- Needed: 10,000 a year, two for each cabinet.
- Job: joins the two stiles of a glazed side frame and fixes the frame to a 12 mm board along its outer edge. One serves at the foot of the right side, one at the head of the left, which is the same frame turned over.
- Frame: 110 mm wide over its corners before trimming, joints at 45°.
- Stiles: 23 wide, 12 thick, beaded inner edge, rebate 5 wide behind a 5 mm lip, for 2 mm glass.
- The side stands at 32° from straight back. The case ends at two parallel upright planes, front and wall, 86.9 mm apart; nothing may pass them.
- At the wall, where the case is 308.6 wide over the sides' outer corners, a back panel lies in a recess 291 wide across the cabinet and centred in it, 4 deep, with 2 mm corners.
- Load: up to 32 N pulling the rail off its board when the cabinet hangs.

A rail that meets moulded stiles at 45° has to carry their section, so this is the same maple moulding, 23 × 12 mm, sawn to 110 mm over the points. What is particular is its tips. The case's front and wall planes cross the canted frame 32° off square, so the router trims both ends to those planes and takes the back panel's recess out of the rear one. The panel then runs past the corner without a step.

Two pilots in the outer edge take 3 mm screws through the board. They are 2.1 mm wide and 14 mm deep, at mid-thickness, and 4 mm of wood remains before the glass rebate. They sit only 32 mm apart, 16 mm either side of the middle, so the board can shrink across its grain without much strain between them.

The part in CadQuery (millimetres):

```python
"""Side rail A. The right side's lower rail, and the left side's upper one. Its tips follow the stiles' bevels and rebate."""

from math import cos, radians, sin, tan
import cadquery as cq

CANT = 32
SIN, COS, TAN = sin(radians(CANT)), cos(radians(CANT)), tan(radians(CANT))
SIDE_W = 110
FRAME_W, FRAME_T, FLAT, QUIRK, FRAME_BEAD, EASE = 23, 12, 18, 0.8, 1.4, 1
LIP = 5  # in front of the glass
DOOR_W, SHUT_GAP = 200, 1.5
BEVEL = FRAME_T * TAN
SIDE_Y = FRAME_T + SHUT_GAP
BACK_Y = SIDE_Y + (SIDE_W - BEVEL) * COS
REAR_X = DOOR_W / 2 + (SIDE_W - BEVEL) * SIN
BACK_W = 290
BACK_T = 3
FELT_T = 1
BACK_ROOM = 0.5
BACK_REBATE = BACK_T + FELT_T
REBATE_CORNER = 2
PILOT = 2.1
PILOT_L = 14
RAIL_SCREW_X = 16

# The cabinet's plan, as it lies from the rail: x along the rail, y in from its outer edge, z out of the show face.
cabinet = cq.Plane(
    origin=(SIDE_W / 2 - REAR_X * SIN - BACK_Y * COS, 0, BACK_Y * SIN - REAR_X * COS),
    xDir=(SIN, 0, COS),
    normal=(0, 1, 0),
)


def back_room():
    """The rebate that the sides give the back."""
    return (
        cq.Workplane(cabinet)
        .moveTo(0, BACK_Y)
        .rect(BACK_W + 2 * BACK_ROOM, 2 * BACK_REBATE)
        .extrude(FRAME_W)
        .edges("|Y")
        .fillet(REBATE_CORNER)
    )


def frame_section():
    """Across a member, in (y, z)."""
    between, (z0, z1, z2) = (FLAT + FRAME_W) / 2, [-QUIRK - k * FRAME_BEAD for k in range(3)]
    return (
        cq.Workplane("YZ")
        .moveTo(0, -FRAME_T)
        .lineTo(0, -EASE)
        .tangentArcPoint((EASE, 0), relative=False)
        .lineTo(FLAT, 0)
        .lineTo(FLAT, z0)
        .lineTo(between - FRAME_BEAD, z0)
        .tangentArcPoint((between, z1), relative=False)
        .lineTo(FRAME_W - FRAME_BEAD, z1)
        .tangentArcPoint((FRAME_W, z2), relative=False)
        .lineTo(FRAME_W, -LIP)
        .lineTo(FLAT, -LIP)
        .lineTo(FLAT, -FRAME_T)
        .close()
    )


def mitred(length):
    outline = (
        cq.Workplane("XY")
        .polyline([
            (-length / 2, 0),
            (length / 2, 0),
            (length / 2 - FRAME_W, FRAME_W),
            (-length / 2 + FRAME_W, FRAME_W),
        ])
        .close()
        .extrude(-FRAME_T)
    )
    return frame_section().extrude(length / 2, both=True).intersect(outline)


# from the stile's front bevel to the wall
depth = (
    cq.Workplane(cabinet)
    .moveTo(REAR_X, (SIDE_Y + BACK_Y) / 2)
    .rect(2 * SIDE_W, BACK_Y - SIDE_Y)
    .extrude(FRAME_W)
)

rail_holes = (
    cq.Workplane("XZ")
    .pushPoints([(x, -FRAME_T / 2) for x in (-RAIL_SCREW_X, RAIL_SCREW_X)])
    .circle(PILOT / 2)
    .extrude(-PILOT_L)
)

result = mitred(SIDE_W).intersect(depth).cut(back_room()).cut(rail_holes)
```
